Top shell of a folding toy quadcopter, 100,000 a year. Datum: floor z 0, nose toward −y; mm.

- Meets the lower shell at z 18.5 on a symmetric outline; half runs (18, −62.5), (26, −51.5), (26.3, −12), (21.5, −3), (22.2, 9), (27, 28), (22, 60), (17, 64.5), plus a 6.8-radius stub round each pivot.
- 1.7 × 6 tapping screws rise through 3.6 sockets: in hollow arm pivots at (±38.1, ±47.3), floor z 16; at (±18.2, −53.6), floor 21.9; at (±12, 51.5), floor 20.9.
- Round each pivot an arm, 7.6 wide, top z 22.9, swings 112° from 28.5° off x toward the waist, freely however tight the screw. Folded, it rests on a rib of the lower shell, top z 22.9, which stands in the stub's side wall 5.5 to 8.3 inboard of the pivot.
- A loose spring, top z 23.05, lies 8 to 13.5 inboard of each pivot. It presses a loose plunger, 4.6 to 8 inboard and with its top at the same height, into a notch of the arm. Both must stay down.
- Button at (0, 11): 9.4 wide, flange 11.6, flange top z 30.2.
- Upright board at y −43, 24 wide, top z 22, must stay down.
- Blades sweep above z 38.

A thin shell with many inside features, 100,000 times a year, is a job for moulding. I use ABS with a 0.9 mm wall. The arm windows run down to the seam, so the core forms them without a slide.

Over each pivot a 3.4 mm post goes down to the socket's floor at z 16 and takes the screw in a 1.3 mm pilot. The post meets the floor before anything touches the arm. A ring round it ends at z 23.05, 0.15 mm above the arm, so the arm can neither bind nor climb. From the ring a rib runs inboard and ends 0.2 mm above the plunger and the spring.

Four more posts serve the other screws. Two ribs stop 0.3 mm above the upright board. The button's hole is 9.8 mm, and its guide ends at z 30.6, which leaves the flange 0.4 mm of float.

The creases of the faceted back are rounded to 1.5 mm. The crown peaks at z 33.7, clear of the blades.

The part in CadQuery (millimetres):

```python
"""Canopy."""

import math
import cadquery as cq

WALL, SKIN = 1.0, 0.9  # walls of the lower shell and of the canopy
DRAFT = 0.8  # degrees
PLAY = 0.2  # running and slip fits in plastic, on the diameter
LEAD_IN = 0.3
BIG_PILOT = 1.3
ROTOR_X, ROTOR_Y = 68, 63.5
ARM_ANGLE = 28.5  # from the x axis
ARM_LENGTH = 34  # hinge to rotor
FOLD = 112
CORNERS = {"front left": (1, -1), "front right": (-1, -1), "rear left": (1, 1), "rear right": (-1, 1)}
SEAM_Z, SKIRT_Z, HIP_Z, CROWN_Z = 18.5, 26, 27.5, 33.7
SEAM = [(18, -62.5), (26, -51.5), (26.3, -12), (21.5, -3), (22.2, 9), (27, 28), (22, 60), (17, 64.5)]
SKIRT_LEAN = 0.6
HIP_TOP = [(18, -2), (19.3, 9.5), (20.8, 29), (17.6, 56), (15.6, 57.4)]  # from the waist on
RIDGE = [(16.2, 46), (15.5, 54.2)]  # the foot of the raised back behind the waist
BACK_SLOPES = [0.75, 0.7, 0.45, 0.5, 0.65, 0.65, 0.1]  # run for each mm of rise, from the nose on
CROWN_Y, CROWN_ALONG_R, CROWN_ACROSS_R = -8, 360, 130
GROOVE_Y, GROOVE_W, GROOVE_L, GROOVE_DEPTH = 55.2, 1.0, 31, 0.7
NOTCH_W, NOTCH_Y, NOTCH_Z = 6.5, 58, 25.2
SCOOP, SCOOP_Z, SCOOP_SLOPE = [(21.4, -3.5), (19.7, 3), (23.6, 15)], 20.4, 0.5  # the dent in the skirt at the waist, and the foot and slope of its ledge
BLEND = 1.5  # of the creases
STUB_R, STUB_L, STUB_TOP, STUB_CHAMFER, STUB_FLARE = 6.8, 22, 25, 1.4, 4  # each side flares by that angle toward the body
WINDOW_L = 12.5  # from the hinge inward, in the side of the stub that the arm folds to
BUTTON_Y = 11
BUTTON_D = 9.4
BUTTON_FLANGE_D = 11.6
BUTTON_SEAT_Z = 30.6
BELLY_Z = 4
SHELL_SCREWS = [(18.2, -53.6, 22.5), (12, 51.5, 21.5)]  # x, y and the top of the boss
POST_D = 3.4
SEAT_DEPTH = 0.6
HINGE_SEAT_Z = 16.6
HINGE_HUB_D = 8
HINGE_FLOAT = 0.15
CAM_R = 5.4
PLUNGER_Z = 20.95
PLUNGER_COLLAR = 1.0
SPRING_D = 4.2
SPRING_L = 5.5
LIP_GAP = 0.4  # in the lower shell, between the lips at the mouth of the plunger's trough, which are WALL thick, and the plunger's shoulders
BEAM_W = 7.6
BEAM_TOP = 22.9
VIDEO_W = 24
VIDEO_H = 15
VIDEO_Y = -43
VIDEO_Z = 7
TROUGH_MOUTH = CAM_R + PLAY
COLLAR_OFF = TROUGH_MOUTH + WALL + LIP_GAP  # hinge axis to the seated plunger's shoulders
SPRING_SEAT = COLLAR_OFF + PLUNGER_COLLAR + SPRING_L


def lean(height):
    """What a drafted face moves in over that height."""
    return abs(height) * math.tan(math.radians(DRAFT))


def polar(radius, angle):
    return radius * math.cos(math.radians(angle)), radius * math.sin(math.radians(angle))


def mirrored(half):
    """Points on the +x side, with their mirror images in the opposite order."""
    return [*half, *((-x, y) for x, y in reversed(half))]


def inset(points, by):
    """A counter-clockwise polygon with its edges moved in: one distance, or one for each edge, starting with the edge that closes it."""
    by = by if isinstance(by, list) else [by] * len(points)
    edges = []
    for (x0, y0), (x1, y1), step in zip(points[-1:] + points[:-1], points, by):
        run = math.hypot(x1 - x0, y1 - y0)
        a, b = (y0 - y1) / run, (x1 - x0) / run
        edges.append((a, b, a * x0 + b * y0 + step))
    return [((c * e - b * f) / (a * e - b * d), (a * f - c * d) / (a * e - b * d)) for (a, b, c), (d, e, f) in zip(edges, edges[1:] + edges[:1])]


def all_round(values):
    """Values for the edges of a half outline, front edge first and rear edge last, continued round the other side."""
    return [*values, *values[-2:0:-1]]


def facets(*levels):
    """Flat facets between polygons, each given as (points, height)."""
    wires = [cq.Wire.makePolygon([(x, y, z) for x, y in points], close=True) for points, z in levels]
    return cq.Workplane(obj=cq.Solid.makeLoft(wires, True))


def block(x0, x1, y0, y1, root, tip):
    """A rectangular block that has these sizes at its root and narrows toward its tip."""
    (x0, x1), (y0, y1) = sorted((x0, x1)), sorted((y0, y1))
    corners = [(x1, y0), (x1, y1), (x0, y1), (x0, y0)]
    return facets((corners, root), (inset(corners, lean(tip - root)), tip))


def post(at, d, root, tip):
    """A drafted round post, or the room of a core pin, of diameter d at its tip."""
    return cq.Workplane(obj=cq.Solid.makeCone(d / 2 + lean(tip - root), d / 2, abs(tip - root), cq.Vector(*at, root), cq.Vector(0, 0, tip - root)))


def bore(at, d, mouth, end, lead_in):
    """A plain bore from its mouth to its end, with a lead-in chamfer."""
    start, way = cq.Vector(*at, mouth), cq.Vector(0, 0, end - mouth)
    hole = cq.Workplane(obj=cq.Solid.makeCylinder(d / 2, abs(end - mouth), start, way))
    return hole.union(cq.Solid.makeCone(d / 2 + lead_in, d / 2, lead_in, start, way))


def pilot(at, d, mouth, end):
    """A drafted hole for a tapping screw, of diameter d halfway down."""
    return post(at, d - lean(end - mouth), mouth, end)


def heading(corner):
    sx, sy = CORNERS[corner]
    x, y = polar(1, ARM_ANGLE)
    return math.degrees(math.atan2(sy * y, sx * x))


def spin(corner):
    """1 where the rotor turns counter-clockwise seen from above. Each arm folds the other way."""
    return math.prod(CORNERS[corner])


def rotor(corner):
    """An arm's frame: on the floor under its rotor, +x outward."""
    sx, sy = CORNERS[corner]
    return cq.Location(cq.Vector(sx * ROTOR_X, sy * ROTOR_Y, 0), cq.Vector(0, 0, 1), heading(corner))


def hinge(corner):
    return rotor(corner) * cq.Location(cq.Vector(-ARM_LENGTH, 0, 0))


def point(frame):
    return tuple(round(v, 3) for v in frame.toTuple()[0])


HINGES = [point(hinge(corner))[:2] for corner in CORNERS]


def crown(x, y):
    """The height of the canopy's back."""
    return CROWN_Z - (y - CROWN_Y) ** 2 / (2 * CROWN_ALONG_R) - x ** 2 / (2 * CROWN_ACROSS_R)


def stub(levels):
    """An arm stub about its hinge, through levels of (radius, height)."""
    wires = []
    for radius, z in levels:
        x, y = polar(radius, 90 - STUB_FLARE)
        root = y + (STUB_L + x) * math.tan(math.radians(STUB_FLARE))
        outline = (
            cq.Workplane("XY", origin=(0, 0, z))
            .moveTo(x, -y)
            .threePointArc((radius, 0), (x, y))
            .lineTo(-STUB_L, root)
            .lineTo(-STUB_L, -root)
            .close()
        )
        wires.append(outline.val())
    return cq.Solid.makeLoft(wires, True)


def scoop(wall):
    """The dent in the left side of the waist: the hip's skirt runs on inward, over a sloping ledge."""
    (x0, y0), _, (x1, y1) = SCOOP
    outline, foot, top = inset([*SCOOP[::-1], (x0 + 4, y0 - 2), (x1 + 4, y1 + 2)], -wall), SCOOP_Z - 1, CROWN_Z
    ledge = lambda z: [(x + SCOOP_SLOPE * (SCOOP_Z - z) - 1.15 * wall, y) for x, y in ((x1 * 2 - x0, y1 * 2 - y0), (x0 * 2 - x1, y0 * 2 - y1))]
    dent = facets((outline, foot - 2 * wall), (inset(outline, -0.1 * (top - foot)), top))
    return dent.intersect(facets(*[([*ledge(z), (40, y0 * 2 - y1), (40, y1 * 2 - y0)], z) for z in (foot - 2 * wall, top)]))


def canopy_body(wall=0.0):
    """The canopy as a solid, or with wall the room inside it."""
    base, knee = SEAM_Z - wall, SKIRT_Z - 0.65 * wall
    skirt = inset(mirrored(SEAM), SKIRT_LEAN + wall)
    half = skirt[:len(SEAM)]
    hips = mirrored(half[3:])
    back = mirrored([*half[:4], *((x - wall, y - wall) for x, y in RIDGE)])
    rise = CROWN_Z + 0.5 - knee

    reach = SEAM[4][0] + STUB_R
    eave, peak = crown(reach, CROWN_Y) - wall, CROWN_Z - wall
    swing_z = CROWN_Z - CROWN_ALONG_R
    arch = (
        cq.Workplane("XZ", origin=(0, CROWN_Y, 0))
        .bezier([(-reach, eave), (0, 2 * peak - eave), (reach, eave)])
        .lineTo(reach, BELLY_Z)
        .lineTo(-reach, BELLY_Z)
        .close()
        .revolve(30, (0, swing_z, 0), (1, swing_z, 0))
        .rotate((0, CROWN_Y, swing_z), (1, CROWN_Y, swing_z), -15)
    )
    raised_back = facets((back, knee), (inset(back, [s * rise for s in all_round(BACK_SLOPES)]), knee + rise)).intersect(arch)

    body = (
        facets((inset(mirrored(SEAM), wall), base), (skirt, knee))
        .union(facets((hips, knee), (inset(mirrored(HIP_TOP), wall / 2), HIP_Z - wall)))
        .union(raised_back)
    )
    shoulder, waist = SEAM[2][1] + 1, SCOOP[-1][1]

    def creases(y0, y1, z0, z1):
        def inside(edge):
            middle = edge.positionAt(0.5)
            return y0 <= middle.y <= y1 and z0 <= middle.z <= z1

        return body.edges().filter(inside)

    body = creases(2 * SEAM[0][1], shoulder, SEAM_Z + 1, CROWN_Z).fillet(BLEND - wall)  # nose and shoulders
    body = creases(waist, 2 * SEAM[-1][1], SEAM_Z + 1, knee + 0.01).fillet(BLEND - wall)  # hips and tail
    body = creases(shoulder, RIDGE[0][1], HIP_Z + 1, CROWN_Z).filter(lambda edge: abs(edge.tangentAt(0.5).z) < 0.3).fillet(BLEND - wall)  # the raised back
    dent = scoop(wall)
    body = body.cut(dent).cut(dent.mirror("YZ"))
    arm_stub = stub([(STUB_R - wall, base), (STUB_R - wall - 0.15, STUB_TOP - STUB_CHAMFER - 0.4 * wall), (STUB_R - STUB_CHAMFER - 0.5 * wall, STUB_TOP - wall)])
    for corner in CORNERS:
        body = body.union(arm_stub.moved(hinge(corner)))
    body = body.cut(block(-GROOVE_L / 2 - wall, GROOVE_L / 2 + wall, GROOVE_Y - GROOVE_W / 2 - wall, GROOVE_Y + GROOVE_W / 2 + wall, HIP_Z + 3, HIP_Z - GROOVE_DEPTH - wall))
    return body.cut(block(-NOTCH_W / 2 - wall, NOTCH_W / 2 + wall, NOTCH_Y - 1.1 * wall, SEAM[-1][1] + 2, HIP_Z + 1, NOTCH_Z - wall))


def arm_window(corner, root, tip):
    """The opening that an arm sweeps in its stub, about its hinge. Its ends stay clear of the arm, which stops on the lower shell."""
    side, half, reach = -spin(corner), BEAM_W / 2 + 0.03, STUB_R + 4
    c, s = polar(1, FOLD)
    turn = lambda x, y: (x * c - y * s, x * s + y * c)
    outline = [(0, -half), (reach, -half), polar(1.5 * reach, FOLD / 2), turn(reach, half), turn(0, half)]
    flare = inset(outline, -lean(tip - root))
    return facets(([(x, side * y) for x, y in flare], root), ([(x, side * y) for x, y in outline], tip))


def canopy_window(corner):
    """It runs on along the side of the stub, where the lower shell's rib takes the folded arm."""
    side = -spin(corner)
    root, tip = SEAM_Z - 1, BEAM_TOP + 0.25
    window = arm_window(corner, root, tip).union(block(-WINDOW_L, -STUB_R / 2, side * (STUB_R - 2), side * (STUB_R + 3), root, tip))
    return window.val().moved(hinge(corner))


def hinge_cap():
    """About a hinge: the thrust ring over the arm's eye, and the rib that keeps plunger and spring down in their trough."""
    return (
        post((0, 0), HINGE_HUB_D + PLAY, STUB_TOP - SKIN / 2, BEAM_TOP + HINGE_FLOAT)
        .union(block(-SPRING_SEAT, -HINGE_HUB_D / 2 + 0.5, -SKIN / 2 - 0.05, SKIN / 2 + 0.05, STUB_TOP - SKIN / 2, PLUNGER_Z + SPRING_D / 2 + PLAY))
        .cut(post((0, 0), HINGE_HUB_D - 2 * SKIN, BEAM_TOP, STUB_TOP))
    )


def screw_seats():
    """The bosses that take the canopy's posts: place and top."""
    return [(at, HINGE_SEAT_Z) for at in HINGES] + [((side * x, y), top) for x, y, top in SHELL_SCREWS for side in (1, -1)]


canopy = canopy_body().cut(canopy_body(SKIN))
for corner in CORNERS:
    canopy = canopy.cut(canopy_window(corner))
cap = hinge_cap().val()
for corner in CORNERS:
    canopy = canopy.union(cap.moved(hinge(corner)))
for at, top in screw_seats():
    roof, tip = STUB_TOP if at in HINGES else crown(*at), top - SEAT_DEPTH
    canopy = (
        canopy.union(post(at, POST_D, roof - SKIN / 2, tip + LEAD_IN))
        .union(cq.Solid.makeCone(POST_D / 2 - LEAD_IN, POST_D / 2, LEAD_IN, cq.Vector(*at, tip)))
        .cut(pilot(at, BIG_PILOT, tip, roof - 1.3 * SKIN))
    )
for x, y in mirrored([(VIDEO_W / 2 - 4, VIDEO_Y)]):  # ribs that keep the video board in its slots
    canopy = canopy.union(block(x - 0.6, x + 0.6, y - 1.8, y + 1.8, crown(x, y) - SKIN / 2, VIDEO_Z + VIDEO_H + 0.3))
canopy = canopy.union(post((0, BUTTON_Y), BUTTON_FLANGE_D + 0.2, crown(0, BUTTON_Y) - SKIN / 2, BUTTON_SEAT_Z))  # the power button's guide
canopy = canopy.cut(bore((0, BUTTON_Y), BUTTON_D + 2 * PLAY, CROWN_Z, BUTTON_SEAT_Z, 1))

result = canopy
```
